A serving robot's battery slides in from behind, over the base plate, and must come out by hand. This piece carries it; 2,000 a year.

Datum: the plate's top under the middle of the pack; y rearward, z up.
- Pack: 116 x 236 x 116 mm, 5.5 kg, on foam.
- A sheet-metal cover holds the pack down, with M4 screws at (±73, ±45); its feet cover 162 x 204 mm.
- Front hold: two studs on the plate at (-52, -134) and (30, -134), with 7 mm shoulders and heads 4 mm above the plate.
- Rear hold: a door whose inner face is at y = 238, with M4 screws through it at x ±42, z = 23.
- The way in is 167 mm wide between two uprights. Parts on the door hang down to z = 40.
- It must be possible to grip it once the door is off.

With access only from behind, the front must lock by sliding in. The tray's front edge has two forks, 7.4 mm wide for the 7 mm studs. Their mouths open to 24 mm, so they find the studs unseen. The 3 mm sheet runs under heads 4 mm up, which hold it down with 1 mm of play.

At the rear the sheet turns up 38 mm against the door, under the parts that hang there. Two M4 threads in this flange take the door's screws, and a slot of 60 x 14 mm between them is the handle.

The tray is DC01, laser-cut with a single bend and zinc-plated. Three millimetres gives an M4 thread four turns, so the cover's screws need no nuts underneath and the tray slides flat on the plate. It is 162 mm wide, which leaves 2.5 mm on each side between the uprights.

CAD program (build123d, mm):

```python
"""Battery tray. A drawer that leaves through the rear door. Origin: under the middle of the pack."""

from build123d import *

PLATE_Z = 31
PLATE_T = 5
PLATE_TOP = PLATE_Z + PLATE_T
TRAY_STEEL = 3
SHEET_T = 2
STUD_D = 7
STUD_PLAY = 0.4
BOX_W = 162
BOX_L = 204
BOX_SCREWS = [(x, y) for x in (-73, 73) for y in (-45, 45)]
TRAY_NOSE, TRAY_MOUTH, TRAY_STUDS = -158, (24, 14), [(-52, -134), (30, -134)]  # the tray's forked front runs under two studs
TRAY_GRIP, TRAY_SLOT, TRAY_SCREWS = (104, 38), (60, 14), [(-42, 59), (42, 59)]
PANEL_Y = 240
FAR = 700


def folded(points, t):
    """The section of a bent sheet about its middle line; the inner radius is one thickness."""
    line = [Vector(p) for p in points]
    normals = [(b - a).normalized().rotate(Axis.Z, 90) for a, b in zip(line, line[1:])]
    shifts = [(m + n) * (t / 2 / (1 + m.dot(n))) for m, n in zip(normals[:1] + normals, normals + normals[-1:])]
    with BuildSketch() as section:
        Polygon(*[p - s for p, s in zip(line, shifts)], *[p + s for p, s in zip(line, shifts)][::-1], align=None)
        for p, s, m, n in zip(line[1:], shifts[1:], normals, normals[1:]):
            inward = s if m.cross(n).Z > 0 else -s
            fillet(section.vertices().sort_by_distance(p - inward)[0], 2 * t)
            fillet(section.vertices().sort_by_distance(p + inward)[0], t)
    return section.face()


t, (grip_w, grip_h), (mouth_w, mouth_l) = TRAY_STEEL, TRAY_GRIP, TRAY_MOUTH
back, slot = PANEL_Y - SHEET_T - t / 2, (STUD_D + STUD_PLAY) / 2
with BuildPart() as tray:
    extrude(Plane.YZ * folded([(0, t / 2), (back, t / 2), (back, grip_h)], t), grip_w / 2, both=True)
    fillet(tray.edges().filter_by(Axis.Y).group_by(Axis.Z)[-1], 6)
    with BuildSketch():
        half = [(BOX_W / 2 - 10, TRAY_NOSE), (BOX_W / 2, TRAY_NOSE + 25), (BOX_W / 2, BOX_L / 2), (grip_w / 2, BOX_L / 2 + 30)]
        Polygon(*half, *[(-x, y) for x, y in half[::-1]], align=None)
        for x, y in TRAY_STUDS:  # forks: they lead it in, stop it and hold it down
            fork = [(slot, y), (slot, TRAY_NOSE + mouth_l), (mouth_w / 2, TRAY_NOSE)]
            Polygon(*[(x + u, v) for u, v in fork[::-1]], *[(x - u, v) for u, v in fork], align=None, mode=Mode.SUBTRACT)
            with Locations((x, y)):
                Circle(slot, mode=Mode.SUBTRACT)
    extrude(amount=t)
    with Locations(*BOX_SCREWS):
        Cylinder(2, FAR, mode=Mode.SUBTRACT)
    with BuildSketch(Plane.XZ.offset(-back)):
        with Locations((0, TRAY_SCREWS[0][1] - PLATE_TOP)):  # it is pulled by this slot
            SlotOverall(*TRAY_SLOT)
        with Locations(*[(x, z - PLATE_TOP) for x, z in TRAY_SCREWS]):
            Circle(2)
    extrude(amount=t, both=True, mode=Mode.SUBTRACT)

result = tray.part
```
